The tool drum on a rover's hand turns on two bearings round a fixed barrel. Something at the barrel's end has to stop the drum from coming off.

Measure outward from the barrel's end face, 40 mm across. The outer bearing's inner ring ends flush with it; that ring is 40 mm inside and 43.8 outside, and the seal and outer ring beyond it turn. Inside the barrel, behind a 3 mm end wall, sits the tool motor. It has four M3 threads, 6.6 mm deep, on a 28 mm circle, and the wall has clearance holes for them. The motor isn't fixed yet. Its 8 mm shaft comes out through the centre. A turning flange begins 3.5 mm out.

The pull is 180 N with a 5 kg load on a jolt of 3 g. Two a year.

One disc can hold both the bearing and the motor. Four M3 screws pass through it and the barrel's wall into the motor's face, so the motor needs no screws of its own. Each carries 45 N of the pull.

The outside diameter is the size that matters. At 43.4 mm the disc covers 1.7 mm of the inner ring all round, yet stays inside its 43.8 mm edge and cannot rub on the turning seal.

The turning flange leaves 3.5 mm. I use 3 mm plate, which keeps 0.5 mm of air, and countersink the screws so that their heads don't use it up. M3 × 12 screws then reach 6 mm into the motor's 6.6 mm threads. A 12 mm hole gives the shaft 2 mm all round.

It is cut by laser from 6061-T6, and the screw holes are finished in a jig.

The model, in CadQuery:

```python
"""Retainer. z points outward, and the barrel's end face lies on z = 129."""

import cadquery as cq

CLEAR = {3: 3.4, 4: 4.5, 5: 5.5, 6: 6.6, 8: 9}  # clearance holes of metric screws, by size
BARREL_END = 129
TOOL_MOTOR = (36, 34, 35.6, 42, 10, 8, 23, 22, 2.5, 28, 3)


def countersink(size, places):
    """Holes for ISO 10642 screws."""
    return places.cskHole(CLEAR[size], 2 * 1.12 * size, 90)


washer = (
    cq.Workplane("XY", origin=(0, 0, BARREL_END))
    .circle(21.7)
    .circle(6)
    .extrude(3)
)
washer = countersink(
    3,
    washer.faces(">Z")
    .workplane(origin=(0, 0, BARREL_END + 3))
    .polarArray(TOOL_MOTOR[9] / 2, 45, 360, 4),
)

result = washer
```
